- Holds the outer ring of a motor's front ball bearing against its shoulder. The shaft may push rearward with 800 N.
- Datum: the bearing's rear face z = 0, rearward positive, on the shaft axis.
- Bearing: 80 across; only the ring outside diameter 70 may be touched.
- The bearing's housing continues as an 80 mm bore to its end face at z = 7.
- Four M6 screws come through the housing from the front, on a 96 circle, and end at z = 16. Nothing behind can be reached with a tool.
- Shaft: 47 across here, turning at 1,500 rpm.
- Winding ends start at z = 24, outside radius 50.
- The part goes on the shaft before the bearing.
- 3,000 a year.

The screws can only be turned from the front, so the threads belong in this part. It is a ring turned from a slice of free-cutting steel tube, then drilled and tapped in a jig.

A nose 79.9 across enters the housing and presses on the bearing's ring. It is 7.3 long against a 7 mm depth. The 0.3 mm left open between plate and housing ensures that the screws clamp the bearing and not the housing's face. A 70 mm recess, 3 deep, keeps the nose off the shield and inner ring.

The plate is 110 across and 10 thick. The M6 screws engage it by 8.7 mm, plenty for 200 N of thrust each, and end inside it. Its rear face is at z = 17.3, well short of the winding.

The 50 mm opening clears the turning shaft by 1.5 mm all round.

The part in build123d (millimetres):

```python
"""Bearing retainer. Here z = 0 is the plate's front face, 7.3 behind the bearing's rear face; rearward is positive.

HUB_END_AT (the housing's end face) and FRONT_BEARING_AT (the bearing's front face) are distances behind the motor's flange face.
"""

from math import cos, hypot, radians, sin
from build123d import *

RETAINER_PCD = 96
HUB_END_AT = 35
RELIEF_D = 70
FRONT_BEARING, FRONT_BEARING_AT = (40, 80, 18), 10  # 6208
RETAINER_D, RETAINER_T, RETAINER_OPENING, RETAINER_RECESS = 110, 10, 50, 3
RETAINER_GAP = 0.3  # stays open to the hub, so that the screws clamp the bearing's ring


def polar(r, angle):
    return r * cos(radians(angle)), r * sin(radians(angle))


def circle_of(pcd, count, start=0):
    return [polar(pcd / 2, start + 360 * k / count) for k in range(count)]


def chamfered(points):
    """Corners (r, z), or (r, z, chamfer), as a plain list of points."""
    out = []
    for before, (r, z, *c), after in zip([points[-1], *points], points, [*points[1:], points[0]]):
        for other in (before, after) if c else ():
            k = c[0] / hypot(other[0] - r, other[1] - z)
            out.append((r + (other[0] - r) * k, z + (other[1] - z) * k))
        if not c:
            out.append((r, z))
    return out


def section(points):
    """The half section of a round piece."""
    with BuildSketch(Plane.XZ) as s:
        Polygon(*chamfered(points), align=None)
    return s.sketch


RETAINER_SCREWS = circle_of(RETAINER_PCD, 4)
RETAINER_NOSE = HUB_END_AT + RETAINER_GAP - FRONT_BEARING_AT - FRONT_BEARING[2]
RETAINER = [(RELIEF_D / 2, -RETAINER_NOSE), (FRONT_BEARING[1] / 2 - 0.05, -RETAINER_NOSE, 0.5), (FRONT_BEARING[1] / 2 - 0.05, 0), (RETAINER_D / 2, 0, 0.5),
            (RETAINER_D / 2, RETAINER_T, 0.5), (RETAINER_OPENING / 2, RETAINER_T, 0.5), (RETAINER_OPENING / 2, RETAINER_RECESS - RETAINER_NOSE), (RELIEF_D / 2, RETAINER_RECESS - RETAINER_NOSE)]

with BuildPart() as p:
    revolve(section(RETAINER), Axis.Z)
    with Locations(*RETAINER_SCREWS):
        Hole(6 / 2)

result = p.part
```
